This is the lower half of a pool robot's dry compartment, tight at 3 m. Datum: x and y from the pump axis, z from the drive shaft's axis, which lies along y.
- The gearmotor is 42 mm in diameter and reaches 123 mm back from its face at y -88. It has a 25 mm spigot and four M4 holes on a 32 mm circle.
- Outside that end a shaft cap seals on a 42 × 2 O-ring. Its screws sit at x ±25.5, z ±14.8, 9 mm off the wall, and its skirt, 40.6 mm in bore, must be centred on the motor.
- The circuit board, 64 × 112 mm, lies at z 24, with screws at x ±27.5, y -72 and 30.
- The lid meets it at z 50 on a 130 × 3 O-ring, with screws at x ±47.5, y -88, -28 and 36, and at x 0, y -100.2 and 52.2.
- The hull's posts end at z 11, at x ±47.5, y -88 and 36. Its floor lies at z -25.
- Filters leave x ±55 free.
- 20,000 a year.

Water at 3 m presses with 0.03 MPa on a floor 76 mm wide. With 3 mm of wall that is 0.03 × 76² / (2 × 3²), about 10 MPa. Glass-filled PP takes this with a large margin and doesn't swell.

The box is a deep tub, 135 mm long, which leaves 5 mm behind the gearmotor's terminals. The drive end is 4 mm thick. It carries the motor inside, and outside the O-ring groove, the cap's four bosses and four lugs that centre the cap on the motor's axis. Inside, two ribs at the motor screws, 6.4 mm wide and with their face at y -88, set the gearmotor square on the drafted wall. Pads at the upper screws alone would stand 0.2 to 0.3 mm proud of that wall and catch the mould's core when it lifts out, so the ribs run down to z -16, where the wall meets them. Their face has no draft over these 30 mm, so the core is polished there along its draw.

No screw opens a way in. The lid's screws and the feet stand on bosses outside the tub, beyond the O-ring. The cap's and the board's holes are blind, and the motor's screws lie under the cap. The lid's groove is 2.3 mm deep, which squeezes the 3 mm cord by 23 per cent.

The four corner bosses are long: the lid's screws enter from above, the hull's from below.

The part in CadQuery (millimetres):

```python
"""Motor box. Here z counts from the pool's floor, 42 below the drive shaft's axis."""

import math
import cadquery as cq

DRAFT = 0.6  # degrees, on every moulded wall
SLOPE = math.tan(math.radians(DRAFT))
WALL = 3
ROOT_R, SMALL_ROOT_R = 1.2, 0.8  # inside corners of mouldings; the second in thin walls, and where a neighbour runs close
SMALL_SCREW, BODY_SCREW, PLATE_SCREW = 2.9, 3.5, 4.2  # thread-forming, A4 stainless
PILOT = {SMALL_SCREW: 2.35, BODY_SCREW: 2.85, PLATE_SCREW: 3.45}
CLEAR = {SMALL_SCREW: 3.3, BODY_SCREW: 4, PLATE_SCREW: 4.7, 4: 4.5}
BOSS = {SMALL_SCREW: 6.4, BODY_SCREW: 7.6, PLATE_SCREW: 8.8}
AXLE_Z = 42
FLOOR_Z = 14
BOX_Z, BOX_HALF, BOX_Y, BOX_CORNER, BOX_FLANGE = (FLOOR_Z + WALL + 0.5, 92), 38, (-92, 43), 8, (52, -105, 57)
SIDE_SCREWS, END_SCREWS = [(sx * 47.5, y) for sx in (1, -1) for y in (-88, -28, 36)], [(0, -100.2), (0, 52.2)]
BOX_SCREWS = SIDE_SCREWS + END_SCREWS
BOX_FEET, FOOT_SEAT, BOX_BOSS = [(x, y) for x, y in SIDE_SCREWS if y != -28], 53, 18
END_LUG, BOARD_PILOT = 8.5, 11  # height of the lug over the drive cap; depth of the holes for the board's screws
GASKET_PLAN, GASKET_CORD, GASKET_SQUEEZE = (40.5, -93.2, 45.2, 10), 3, 0.77
CAP_WALL, CAP_R, CAP_RING, CAP_LEG = 4, (20.3, 24.3), (42, 2), 9
CAP_LUGS = (18.2, 3, 24)  # inner radius, height and degrees of the four lugs that centre a cap
CAP_SCREWS = [(sx * 25.5, sy * 14.8) for sx in (1, -1) for sy in (1, -1)]
MOTOR_PCD = 32
MOTOR_SPIGOT = 25
DRIVE_FACE = -BOX_Y[0] - CAP_WALL
BOARD_Z = 66
BOARD_SCREWS = [(sx * 27.5, y) for sx in (1, -1) for y in (-72, 30)]


def cone(d0, d1, z0, z1):
    """Round about z: d0 across at z0, d1 at z1."""
    if z1 < z0:
        return cone(d1, d0, z1, z0)
    return cq.Solid.makeCone(d0 / 2, d1 / 2, z1 - z0, cq.Vector(0, 0, z0), cq.Vector(0, 0, 1))


def peg(d, root, tip):
    """A boss or a cored hole, d across at its root and drafted toward its tip."""
    return cone(d, d - 2 * SLOPE * abs(tip - root), root, tip)


def stem(d, root, tip):
    """The same, d across at its tip."""
    return cone(d + 2 * SLOPE * abs(tip - root), d, root, tip)


def turned(points, arc=360):
    """An outline (radius, z) revolved about z."""
    return cq.Workplane("XZ").polyline(points).close().revolve(arc, (0, 0, 0), (0, 1, 0)).val()


def frame(x0, x1, y0, y1, corner, z, grow=0):
    """A level rectangle with round corners."""
    x0, x1, y0, y1 = x0 - grow, x1 + grow, y0 - grow, y1 + grow
    outline = cq.Wire.makePolygon([cq.Vector(x, y, z) for x, y in ((x0, y0), (x1, y0), (x1, y1), (x0, y1))], close=True)
    return outline.fillet2D(max(corner + grow, 0.3), outline.Vertices()) if corner else outline


def pad(x0, x1, y0, y1, root, tip, corner=0):
    """A rib, pad or pocket, of these sizes at its root and drafted toward its tip."""
    return cq.Solid.makeLoft([frame(x0, x1, y0, y1, corner, root), frame(x0, x1, y0, y1, corner, tip, -SLOPE * abs(tip - root))], True)


def place(x, y, degrees=0):
    return cq.Location(cq.Vector(x, y, 0), cq.Vector(0, 0, 1), degrees)


def polar(radius, degrees):
    return radius * math.cos(math.radians(degrees)), radius * math.sin(math.radians(degrees))


MOTOR_SCREWS = [polar(MOTOR_PCD / 2, 45 + 90 * k) for k in range(4)]
DRIVE_AXIS = cq.Location(cq.Plane.named("XZ", (0, 0, AXLE_Z)))  # lays a piece's z toward the near side, its y upward
FOOT_WAIST = (FOOT_SEAT + BOX_Z[1]) / 2  # where the two holes of a long boss meet


def box_tub(inset):
    low, top = BOX_Z
    rise = lambda z: SLOPE * (z - low)
    end = lambda z: BOX_Y[0] + (CAP_WALL - WALL - 0.92 * (rise(z) - rise(AXLE_Z - 16))) * inset / WALL  # the drive end stands upright outside
    return cq.Solid.makeLoft([frame(-BOX_HALF - rise(z), BOX_HALF + rise(z), end(z), BOX_Y[1] + rise(z), BOX_CORNER, z, -inset) for z in (low + inset, top)], True)


def gasket_line(grow, z):
    half, y0, y1, corner = GASKET_PLAN
    return frame(-half, half, y0, y1, corner, z, grow)


(low, top), face = BOX_Z, DRIVE_FACE + CAP_WALL

# tub and flange
half, y0, y1 = BOX_FLANGE
box = (
    cq.Workplane(obj=box_tub(0))
    .union(pad(-half, half, y0, y1, top, top - 4.4, 9))
    .edges(cq.selectors.BoxSelector((-45, -96, top - 4.5), (45, 50, top - 4.3)))
    .fillet(ROOT_R)
)

# bosses under the flange
for x, y in SIDE_SCREWS:
    foot = FOOT_SEAT if (x, y) in BOX_FEET else top - BOX_BOSS
    inward = 20 if y == SIDE_SCREWS[0][1] else 0
    box = box.union(stem(BOSS[BODY_SCREW] - 0.4, top - 1, foot).moved(place(x, y)))
    box = box.union(pad(2, 12.5, -1.6, 1.6, top - 1, foot).moved(place(x, y, inward if x < 0 else 180 - inward)))
near, far = END_SCREWS
box = (
    box.union(pad(-3.6, 3.6, -END_LUG, -1, face - 1, 3.6 - near[1], 1).moved(DRIVE_AXIS * place(0, top - AXLE_Z)))
    .union(stem(BOSS[BODY_SCREW] - 0.4, top - 1, top - BOX_BOSS).moved(place(*far)))
    .union(pad(-1.6, 1.6, -11, -2, top - 1, top - BOX_BOSS).moved(place(*far)))
)

# inside of the tub
box = (
    box.cut(box_tub(WALL))
    .faces(cq.selectors.NearestToPointSelector((0, -24, low + WALL)))
    .edges()
    .fillet(SMALL_ROOT_R)
)

# posts for the board
for x, y in BOARD_SCREWS:
    box = (
        box.union(stem(BOSS[SMALL_SCREW], low + WALL, BOARD_Z).moved(place(x, y)))
        .union(pad(2, 9, -1.3, 1.3, low + WALL, BOARD_Z - 3).moved(place(x, y, 0 if x > 0 else 180)))
        .cut(peg(PILOT[SMALL_SCREW] + 0.1, BOARD_Z, BOARD_Z - BOARD_PILOT).moved(place(x, y)))
        .cut(peg(3.4, low, BOARD_Z - BOARD_PILOT - 2 * WALL).moved(place(x, y)))
    )

for half in (BOX_HALF, BOX_HALF - WALL):  # where the bosses' ribs meet the two long walls
    on_wall = lambda p: abs(abs(p.x) - half - SLOPE * (p.z - low)) < 0.02
    box = (
        box.edges()
        .filter(
            lambda edge: 10 < edge.Length() < BOARD_Z - low
            and abs(edge.tangentAt(0).z) > 0.9
            and all(on_wall(edge.positionAt(along)) for along in (0, 0.5, 1))
        )
        .fillet(SMALL_ROOT_R)
    )

# ribs that set the gearmotor square on the drafted wall; they run down until they sink into it, so that the core lifts out
for x, y in MOTOR_SCREWS:
    if y > 0:
        box = box.union(pad(x - 3.2, x + 3.2, -20, y + 3.2, face - 1, DRIVE_FACE).moved(DRIVE_AXIS))

# bosses for the drive cap
for at in CAP_SCREWS:
    box = box.union(peg(BOSS[BODY_SCREW], face, face + CAP_LEG).moved(DRIVE_AXIS * place(*at)))

# lugs that enter the cap's skirt, so that its seals are centred on the motor's spigot
(inner, high, arc), r = CAP_LUGS, CAP_R[0] - 0.03
lug = turned([(inner, face - 1), (r, face - 1), (r, face), (r - 0.03, face + high - 0.6), (r - 0.6, face + high), (inner + 0.1, face + high)], arc)
for k in range(4):
    box = box.union(lug.moved(DRIVE_AXIS * place(0, 0, 90 * k - arc / 2)))

# holes for the motor's spigot and screws
box = box.cut(
    cq.Workplane("XZ", origin=(0, 1 - DRIVE_FACE, AXLE_Z))
    .circle((MOTOR_SPIGOT + 0.1) / 2)
    .pushPoints(MOTOR_SCREWS)
    .circle(CLEAR[4] / 2)
    .extrude(CAP_WALL + 2)
)
for at in CAP_SCREWS:
    box = box.cut(peg(PILOT[BODY_SCREW], face + CAP_LEG, face - 1.8).moved(DRIVE_AXIS * place(*at)))

# seat of the cap's O-ring
r, cord = CAP_RING[0] / 2, CAP_RING[1]
seat = face - GASKET_SQUEEZE * cord
box = box.cut(turned([(r - 0.1, seat), (r + 1.25 * cord, seat), (r + 1.25 * cord, face), (r - 0.1, face)]).moved(DRIVE_AXIS))

# gasket groove
box = box.cut(
    cq.Solid.extrudeLinear(
        gasket_line(0.65 * GASKET_CORD, top),
        [gasket_line(-0.65 * GASKET_CORD, top)],
        cq.Vector(0, 0, -GASKET_SQUEEZE * GASKET_CORD),
    )
)

# screw holes, from the flange and from the feet
for at in BOX_SCREWS:
    box = box.cut(peg(PILOT[BODY_SCREW] + 0.2, top, FOOT_WAIST if at in BOX_FEET else top - 16).moved(place(*at)))
for at in BOX_FEET:
    box = box.cut(peg(PILOT[BODY_SCREW] + 0.2, FOOT_SEAT, FOOT_WAIST).moved(place(*at)))

result = box
```
